Two air cylinders push a row of battery cells, 776 mm long, sideways until it meets this stop on a gripper. Together they press with 2.4 kN, 42 mm above the gripper's plate. Two insulating pads, each 355 x 40 mm, are glued to the stop at that height, side by side. The plate is aluminium, 1,025 x 430 x 20 mm, and a clamping ram also bends it lengthwise with 3.0 kN, 105 mm above its surface; the stop should help to keep it flat. It stands along the plate's long edge, with its middle 10 mm in, and is reached by screws from below. Weight matters on a robot's wrist. Make 300 a year.

One straight bar can be both the stop and a stiffening rib. It is 6061 flat bar, 65 x 12 mm, sawn to 1,000 mm and stood on edge along nearly the whole plate.

Upright, the bar has 12 × 65³ / 12 = 275,000 mm⁴. The solid plate has 287,000, so even unbonded the bar nearly doubles the stiffness against the ram.

To work as one section with the plate, the bar must take up its share of the force near its ends. Four of the M6 threads are therefore grouped at each end, with three more spread along the middle. They are 18 mm deep, three diameters, because aluminium threads need the length.

The pads reach up to 62 mm, so the bar backs them fully. The pushers' 2.4 kN at 42 mm tips it with 100 N m. Over a 700 mm length of its 12 mm foot that is only 6 MPa.

The model, in CadQuery:

```python
"""Side stop."""

import cadquery as cq

PITCH = 1.0
SIDE_STOP = (1000, 12, 65)

SIDE_STOP_TAPS = [(0, 0), *((side * x, 0) for side in (-1, 1) for x in (200, 365, 405, 445, 485))]
d, depth = 6, 18

radius = d / 2
core = radius - PITCH / 2
drill_depth = depth + 3 * PITCH

# tapped hole with its core and drill point, rising from the underside
tap = (
    cq.Workplane("XZ")
    .polyline([
        (0, -0.5),
        (radius, -0.5),
        (radius, depth),
        (core, depth),
        (core, drill_depth),
        (0, drill_depth + core * 0.36),
    ])
    .close()
    .revolve(360, (0, 0, 0), (0, 1, 0))
)
screws = cq.Workplane("XY").pushPoints(SIDE_STOP_TAPS).eachpoint(tap)

rib = cq.Workplane("XY").box(*SIDE_STOP, centered=(True, True, False)).cut(screws)

result = rib
```
